This slide carries a reversible gripping jaw in a lathe chuck; sizes are in mm, heights from the chuck's front face and lengths from the gripping nose. Its slot is 22 wide, with ribs 14 apart from 6 to 17 deep and a 22.5 channel below, and a spiral rib, 4.4 wide at 9 pitch, drives it from behind: three turns from radius 50 to 77, top 23.06 and floor 27 deep, flank radii from 48.5 (hollow) to 78.5 (round). The gripping jaw, 86 long, sits 6 above the face on two M8 screws at 15 and 71, reaching up to 14.5 into the slide, with a tongue 7.92 wide and 3 high and a cross slot 12.7 wide and 6 deep at 43. It grips 5 to 75 bars with 7 kN, once 37 kN, in chips and coolant; 4,000 a year go into the slot marked with one dot.

Sliding under load in chips calls for a hard skin on a tough core: 16MnCr5, milled, case hardened and ground, with the threads kept soft. Side grooves 11.03 mm high ride on the ribs with 0.03 mm of play and take the tipping moment. They leave a 12.5 mm neck, so the M8 holes have only 2.25 mm of wall there.

Nine crescent teeth stand 9 mm apart from end to end, so three are always in the spiral. Their round flank is R46, tighter than its smallest hollow, and their hollow flank R80, flatter than its largest round. They bear in narrow middle bands, so 37 kN may crack their roots: before production starts, a set of jaws must take 37 kN each once and then show no crack under magnetic-particle inspection. The root lies 1 mm above the spiral's top, which gives the grinding wheel room to run out.

The 12.68 mm cross tenon carries the grip. A 7.94 mm groove for the tongue splits it, and even 37 kN shears it at only 290 MPa. One dot in each side groove marks its slot.

The model, in FreeCAD:

```python
"""Master jaw A."""

import FreeCAD as App
import Part
from FreeCAD import Vector
from math import pi, radians, sqrt, tan

EDGE = 0.5
BREAK = 0.3
SLOT_W = 22
GUIDE_TOP = -6
GUIDE_BOTTOM = -17
DOT_D = 2.5
DOT_PITCH = 4
TRUE_PLAY, JOINT_PLAY = 0.03, 0.02  # the fits that centre the work: guides; tenon
ROOT_R = 0.5  # at the teeth's roots
TAP_DRILL = {6: 5, 8: 6.8, 10: 8.5}
TAP_ROOM = 4  # drilled beyond a blind thread
PITCH = 9
JAW_L, JAW_W, NOSE_W, BEVEL = 86, SLOT_W - TRUE_PLAY, 4, radians(30)
JOINT_Z = 6  # top of the master jaws
SCREW_X = (15, JAW_L - 15)
TENON_W = 12.7
TENON_H = 5
TENON_L = 18
TONGUE_W = 7.94
TONGUE_GROOVE = 3.5
RUNOUT_W, RUNOUT_DEPTH = 2.5, 0.5  # for the grinding wheel, beside the tenon
SCREW_HOLE_D = 9
MASTER_INSET, MASTER_NECK, GROOVE_R = 2, 12.5, 1
GUIDE_Z, GUIDE_W = (GUIDE_TOP + GUIDE_BOTTOM) / 2, GUIDE_TOP - GUIDE_BOTTOM + TRUE_PLAY  # the masters' grooves
MASTER_ROOT, MASTER_TIP, MASTER_THREAD = -22, -26.5, 20  # the wheel runs out between the spiral's top and the teeth's root
FIRST_TOOTH, JAW_TEETH, TOOTH_W = 5, (9, 9, 8), 4.4  # from end to end, so that three teeth bear on the largest bar too
HOLLOW_R, ROUND_R = 80, 46  # flanks that clear the spiral's outermost and innermost turn
LEAD = PITCH / (2 * pi)  # the flanks' centres stand so far aside


def tooth_places(number):
    """Each master's teeth stand a third of a pitch further out than those of the one before."""
    return [FIRST_TOOTH + PITCH * (n + (number - 1) / 3) for n in range(JAW_TEETH[number - 1])]


def dot_places(number, middle):
    return [middle + DOT_PITCH * (n - (number - 1) / 2) for n in range(number)]


def jaw_outline(inset=0):
    """Plan of a jaw, both ends bevelled to 120 degrees."""
    run = (JAW_W - NOSE_W) / 2 * tan(BEVEL)
    side = [(inset, NOSE_W / 2), (inset + run, JAW_W / 2), (JAW_L - inset - run, JAW_W / 2), (JAW_L - inset, NOSE_W / 2)]
    return [(x, -y) for x, y in side] + side[::-1]


def flank_point(crest, radius, y):
    """Point at y on a flank whose arc reaches furthest out at x = crest."""
    return Vector(crest - radius + sqrt(radius**2 - (y - LEAD) ** 2), y, MASTER_TIP)


def prism(points, direction):
    return Part.Face(Part.makePolygon(points + points[:1])).extrude(direction)


def tapped_hole(size, depth):
    """Blind thread from z = 0 downward, with the tap drill's hole below it."""
    drilled_depth = depth + TAP_ROOM
    drilled = Part.makeCylinder(TAP_DRILL[size] / 2, drilled_depth, Vector(0, 0, -drilled_depth))
    return Part.makeCylinder(size / 2, depth, Vector(0, 0, -depth)).fuse(drilled)


number = 1

thread = tapped_hole(8, MASTER_THREAD)
outline = jaw_outline(MASTER_INSET)
jaw = prism([Vector(x, y, MASTER_ROOT) for x, y in outline], Vector(0, 0, JOINT_Z - MASTER_ROOT))

# crescent teeth: the round flanks are ground as arcs; the hollow ones stay milled
tooth_height = Vector(0, 0, MASTER_ROOT - MASTER_TIP)
blank = prism([Vector(x, y, MASTER_TIP) for x, y in outline], tooth_height)
teeth = []
for x in tooth_places(number):
    hollow, crest = x - TOOTH_W / 2, x + TOOTH_W / 2
    a = flank_point(hollow, HOLLOW_R, -JAW_W)
    b = flank_point(hollow, HOLLOW_R, JAW_W)
    c = flank_point(crest, ROUND_R, JAW_W)
    d = flank_point(crest, ROUND_R, -JAW_W)
    crescent = Part.Wire([
        Part.Arc(a, Vector(hollow, LEAD, MASTER_TIP), b).toShape(),
        Part.LineSegment(b, c).toShape(),
        Part.Arc(c, Vector(crest, LEAD, MASTER_TIP), d).toShape(),
        Part.LineSegment(d, a).toShape(),
    ])
    teeth.append(blank.common(Part.Face(crescent).extrude(tooth_height)))
jaw = jaw.fuse(teeth).removeSplitter()
roots = [
    edge for edge in jaw.Edges
    if isinstance(edge.Curve, Part.Circle) and edge.CenterOfMass.z > MASTER_ROOT - 0.1
]
jaw = jaw.makeFillet(ROOT_R, roots)

# guide grooves with round corners and broken edges
groove_w = JAW_W - MASTER_NECK
for y in (-JAW_W / 2, JAW_W / 2):
    groove = Part.makeBox(JAW_L, groove_w, GUIDE_W, Vector(0, y - groove_w / 2, GUIDE_Z - GUIDE_W / 2))
    groove = groove.makeFillet(GROOVE_R, [edge for edge in groove.Edges if edge.BoundBox.XLength > 1])
    jaw = jaw.cut(groove)
    for z in (GUIDE_Z - GUIDE_W / 2, GUIDE_Z + GUIDE_W / 2):
        corners = [
            Vector(0, y + BREAK, z),
            Vector(0, y, z + BREAK),
            Vector(0, y - BREAK, z),
            Vector(0, y, z - BREAK),
        ]
        jaw = jaw.cut(prism(corners, Vector(JAW_L, 0, 0)))

for x in dot_places(number, JAW_L / 2):
    for side in (1, -1):
        dot = Part.makeCone(
            DOT_D / 2, 0, DOT_D / 2, Vector(x, side * MASTER_NECK / 2, GUIDE_Z), Vector(0, -side, 0)
        )
        jaw = jaw.cut(dot)

middle = JAW_L / 2
half = (TENON_W - JOINT_PLAY) / 2
top = JOINT_Z + TENON_H
tenon = prism(
    [
        Vector(middle - half, -TENON_L / 2, JOINT_Z),
        Vector(middle + half, -TENON_L / 2, JOINT_Z),
        Vector(middle + half, -TENON_L / 2, top - EDGE),
        Vector(middle + half - EDGE, -TENON_L / 2, top),
        Vector(middle - half + EDGE, -TENON_L / 2, top),
        Vector(middle - half, -TENON_L / 2, top - EDGE),
    ],
    Vector(0, TENON_L, 0),
)
runouts = [
    Part.makeBox(RUNOUT_W, JAW_W, RUNOUT_DEPTH, Vector(x, -JAW_W / 2, JOINT_Z - RUNOUT_DEPTH))
    for x in (middle - half - RUNOUT_W, middle + half)
]
tongue_groove = Part.makeBox(
    JAW_L, TONGUE_W, TONGUE_GROOVE + TENON_H, Vector(0, -TONGUE_W / 2, JOINT_Z - TONGUE_GROOVE)
)
jaw = jaw.fuse(tenon).cut(runouts).cut(tongue_groove)

for x in SCREW_X:
    screw_hole = Part.makeCylinder(SCREW_HOLE_D / 2, TONGUE_GROOVE, Vector(x, 0, JOINT_Z - TONGUE_GROOVE))
    jaw = jaw.cut(thread.translated(Vector(x, 0, JOINT_Z))).cut(screw_hole)

result = jaw.removeSplitter()
Part.show(result)
```
